- Protects the rear of the elbow motor, which sticks out of the side of a robot's elbow.
- Measure from the motor's axis and the elbow's machined end face, a ring from Ø176 to Ø246 mm.
- Straight above the axis the ring is cut by a cable window 48 wide, which reaches 100 up.
- The motor body, 130 square with its corners rounded to Ø145, ends 40 beyond the face. Its encoder, Ø80, ends 76 beyond.
- A power plug stands on top of the body, 83 from the axis and 26 wide. Its lead and the encoder's leave through the cable window.
- The joint swings through 260°, so water can come from any side: IP54.
- Knocks only. 400 a year, painted.

The motor is nearly round, but its plug and leads stand out on one side, so a plain cup big enough for them would cover the ring's fixing area. I make a cup with a lobe instead, sand cast in A356 with 5 mm walls, rim up, then faced and drilled.

The cup is Ø186 at the rim and tapers to Ø142 at its end, 102 mm out. Inside, that leaves 21 mm behind the encoder. The upper lobe reaches 109 above the axis, so it covers the cable window and gives the encoder's lead room to pass over the power plug and turn down. A second, smaller lobe lies to one side.

The lobes have 4° and 5° of draft, as they are deep. Four lugs at 45° carry M6 screws on a Ø206 circle, outside the cup, where a key reaches them directly. A bead of flange sealant all round the faced rim keeps the water out.

CAD program (CadQuery, mm):

```python
"""Cover of the elbow motor, J3.

The motor's axis runs along y at x = 0, z = -140, and z is up. The elbow's end face is at y = -200,
and the cover stands out from it toward -y.
"""

import cadquery as cq

ELBOW_UP = 140  # from the motor's axis up to the origin
STOCK = 3  # on cast faces that are machined
WALL = 5  # of the cast covers

J3_FLANGE_Y = -200
J3_COVER_L, J3_COVER_D = 102, (186, 142)


def across(y):
    """A workplane on the motor's axis that faces -y, with x along x and y up."""
    return cq.Workplane("XZ", origin=(0, y, -ELBOW_UP))


def outline(corners, radius):
    """A polygon with round corners."""
    return cq.Sketch().polygon(corners + corners[:1]).vertices().fillet(radius).reset()


def oblong(u0, u1, v0, v1, radius):
    return outline([(u0, v0), (u1, v0), (u1, v1), (u0, v1)], radius)


def inset(corners, wall):
    """The corners of a counter-clockwise polygon, moved inward by a wall."""
    moved = []
    for before, here, after in zip(corners[-1:] + corners[:-1], corners, corners[1:] + corners[:1]):
        a, b = (cq.Vector(p[1] - q[1], q[0] - p[0]).normalized() for p, q in ((before, here), (here, after)))
        corner = cq.Vector(*here) + (a + b) * (wall / (1 + a.dot(b)))
        moved.append((corner.x, corner.y))
    return moved


def j3_cover_form(wall):
    """The outside of the J3 cover, or with a wall the room in it."""
    rim, end = J3_FLANGE_Y + STOCK, J3_FLANGE_Y - J3_COVER_L + wall
    drum = (
        cq.Workplane("XY", origin=(0, 0, -ELBOW_UP))
        .polyline([
            (0, rim),
            (J3_COVER_D[0] / 2 - wall, rim),
            (J3_COVER_D[0] / 2 - 10 - wall, rim - 48),
            (J3_COVER_D[1] / 2 - wall, end),
            (0, end),
        ])
        .close()
        .revolve(360, (0, 0), (0, 1))
    )
    upper = outline(inset([(-44, 0), (58, 0), (58, 88), (36, 109), (-44, 106)], wall), 14 - wall)
    side = oblong(-104 + wall, 0, -42 + wall, 40 - wall, 14 - wall)
    return (
        drum
        .union(across(rim).placeSketch(upper).extrude(rim - end, taper=4))
        .union(across(rim).placeSketch(side).extrude(rim - end, taper=5))
    )


# the casting
cover = j3_cover_form(0)
for angle in (45, 135, 225, 315):
    lug = (
        across(J3_FLANGE_Y + STOCK)
        .transformed(rotate=(0, 0, angle))
        .placeSketch(oblong(75, 113, -10, 10, 9))
        .extrude(STOCK + 8, taper=3)
    )
    cover = cover.union(lug)
cover = cover.cut(j3_cover_form(WALL))

# the machined flange face
cover = cover.cut(across(J3_FLANGE_Y).rect(400, 400).extrude(-2 * STOCK))

# four M6 screws, whose heads bear 6 above the flange face
cover = (
    cover.copyWorkplane(across(J3_FLANGE_Y - 6 - 20))
    .polarArray(206 / 2, 45, 360, 4)
    .cboreHole(6.6, 11, 20)
)

result = cover
```
